Three motor drives and a voltage converter, 1.3 kg together, need a carrier inside the right flank of a tote vehicle, one that also draws off their heat. Lengths run from the wheel axle, backward positive; heights from the ground. The side wall's inner face is 195 mm from the vehicle's middle, with 5.5 mm holes at −320, −140 and 125 mm, height 142. The drives, 118 × 78 mm, centre on −127, −5 and 117 mm, the 96 × 70 mm converter on −289 mm, all 150 mm out; M4 screws hold them 5 mm from their ends. A wheel of 75 mm radius rises to 160 mm below and comes out sideways through the wall. Plugs need the top face below 168 mm. The battery, with its strap, reaches 103 mm out; only the strap's feet, 35 mm wide about −215 mm, reach 124 mm, and they go in from above after the carrier. Their screws at −224 and −206 mm, 114 mm out, are driven from above. Make 300 a year.

Between the wheel's 160 mm and the plugs' limit of 168 mm there is room for a thin shelf only. It is one 3 mm sheet with its top at 166 mm, which leaves 3 mm over the fully raised wheel.

The sheet is 5052 aluminium, which conducts heat well and bends without cracking. It stays uncoated, so the drives' feet touch bare metal.

One edge bends down 34 mm and screws to the side wall; the shelf reaches inward to 106 mm, clear of the strap. For 1.3 kg that needs no second support. Over 156 mm at the axle the flange and the shelf's outer 8 mm are cut away, so the wheel can come out sideways.

A notch at the inner edge lets the strap's feet pass, and then the driver down to their screws. All fixings go into pressed-in nuts, M4 on the shelf and M5 in the flange, so units are changed from above without holding a nut.

The part in OpenSCAD (millimetres):

```openscad
// Power tray.

$fn = 96;
eps = 0.01;

SIDES = [-1, 1];
CLINCH_HOLE_4 = 5.4;
CLINCH_HOLE_5 = 6.4;
FRAME_Y = 195;
WHEEL_BAY_X = 78;
STRAP_X = -215;
TRAY_X = [-340, 178];
TRAY_Y = 106;
TRAY_Z = 166;
TRAY_T = 3;
TRAY_LEG = 34;
TRAY_SCREWS = [for (x = [-320, -140, 125]) [x, 142]];
DRIVE = [118, 78, 26];
DRIVES_X = [-127, -5, 117];
UNIT_Y = 150;
CONVERTER = [96, 70, 24];
FRONT_UNIT_X = -289;
EAR = 5;  // from a unit's end to its screw
BEND_R = TRAY_T + 1;  // inside the bend

// A box between two corners.
module block(x0, x1, y0, y1, z0, z1) {
    translate([x0, y0, z0]) cube([x1 - x0, y1 - y0, z1 - z0]);
}

// A rectangle between two corners, with rounded corners.
module panel(x0, x1, y0, y1, r) {
    offset(r = r) offset(delta = -r)
        translate([x0, y0]) square([x1 - x0, y1 - y0]);
}

function arc(centre, r, from, to, steps = 24) =
    [for (i = [0:steps])
        let (a = from + (to - from) * i / steps)
        centre + r * [cos(a), sin(a)]];

// The section of the bent sheet, in y and z.
module bent() {
    centre = [FRAME_Y, TRAY_Z] - (BEND_R + TRAY_T) * [1, 1];
    polygon(concat(
        [[TRAY_Y, TRAY_Z]],
        arc(centre, BEND_R + TRAY_T, 90, 0),
        [[FRAME_Y, TRAY_Z - TRAY_LEG], [FRAME_Y - TRAY_T, TRAY_Z - TRAY_LEG]],
        arc(centre, BEND_R, 0, 90),
        [[TRAY_Y, TRAY_Z - TRAY_T]]
    ));
}

// Where the two screws of a bought unit stand.
function ears(size) = [for (s = SIDES) s * (size[0] / 2 - EAR)];

POWER_NUTS = concat(
    [for (x = ears(CONVERTER)) [FRONT_UNIT_X + x, UNIT_Y]],
    [for (at = DRIVES_X, x = ears(DRIVE)) [at + x, UNIT_Y]]
);

module tray() {
    difference() {
        translate([TRAY_X[0], 0, 0])
            rotate([90, 0, 90])
                linear_extrude(TRAY_X[1] - TRAY_X[0]) bent();

        translate([0, 0, TRAY_Z - TRAY_T - eps])
            linear_extrude(TRAY_T + 2 * eps) {
                panel(STRAP_X - 22, STRAP_X + 22, TRAY_Y - 10, 134, 6);  // the battery strap and its driver pass
                for (p = POWER_NUTS)
                    translate(p) circle(d = CLINCH_HOLE_4);
            }

        block(-WHEEL_BAY_X, WHEEL_BAY_X, FRAME_Y - 2 * TRAY_T - 2, FRAME_Y + eps,
              TRAY_Z - TRAY_LEG - eps, TRAY_Z + eps);  // the drive wheel passes

        for (p = TRAY_SCREWS)
            translate([p[0], FRAME_Y + eps, p[1]])
                rotate([90, 0, 0])
                    cylinder(d = CLINCH_HOLE_5, h = TRAY_T + 2 * eps);
    }
}

tray();
```
